Each wing of a 3 kg aircraft is kept on by one M3 screw from below, which pulls a flat tongue, 14 mm wide and 3 mm thick, up against a plate buried in the foam. Design that plate; 6,000 are used a year. From the screw's axis, the wing's root rib lies 31 to 34 mm inboard, with a slot 18.2 × 3.2 mm; the tongue ends 8 mm outboard, and the foam pocket 10 mm outboard. The screw bites in a blind nut with a 4.2 mm barrel and a 10 mm flange on the plate's upper side. People hang the aircraft by a wing tip, which pulls 30 N along the plate.

The 30 N pull must pass from screw to wing without tearing the foam, so the plate needs glue area more than strength. It is 3 mm plywood, laser-cut, 42 mm long and 18 mm wide.

The inboard end fills the rib's slot to its outer face, which ties the plate to the rib as well as to the foam. Beyond the rib, 39 × 18 mm lies against the wing. Less the recess round the nut, about 600 mm² is glued, and 30 N gives only 0.05 MPa.

The outboard end stops level with the tongue, 8 mm past the screw, so the tongue is backed over its full length inside the wing. A 4.3 mm hole takes the blind nut's barrel. With the flange on top, tightening the screw pulls the nut into the wood instead of out of it.

The part in build123d (millimetres):

```python
"""Nut plate. Glued through the root rib and under a pad of the wing; its origin is the screw's axis."""

from build123d import *

GLUE = 0.1  # room for glue round a bonded piece
PLY = 3
STUB = [(10, 10), (34, 4.5), (48, 1.3), (62, 0)]  # x, and how far the root fairing stands proud of the wing
ROOT_X = STUB[-1][0] + PLY
WING_SCREW_X = 96
TONGUE_X = WING_SCREW_X + 8
NUT_PLATE_W = 18
BLIND_NUT_D = 4.2
CUT = Mode.SUBTRACT

with BuildPart() as plate:
    with BuildSketch():
        with Locations((TONGUE_X - WING_SCREW_X, 0)):
            Rectangle(TONGUE_X - ROOT_X + PLY, NUT_PLATE_W, align=(Align.MAX, Align.CENTER))
        Circle((BLIND_NUT_D + GLUE) / 2, mode=CUT)
    extrude(amount=PLY)

result = plate.part
```
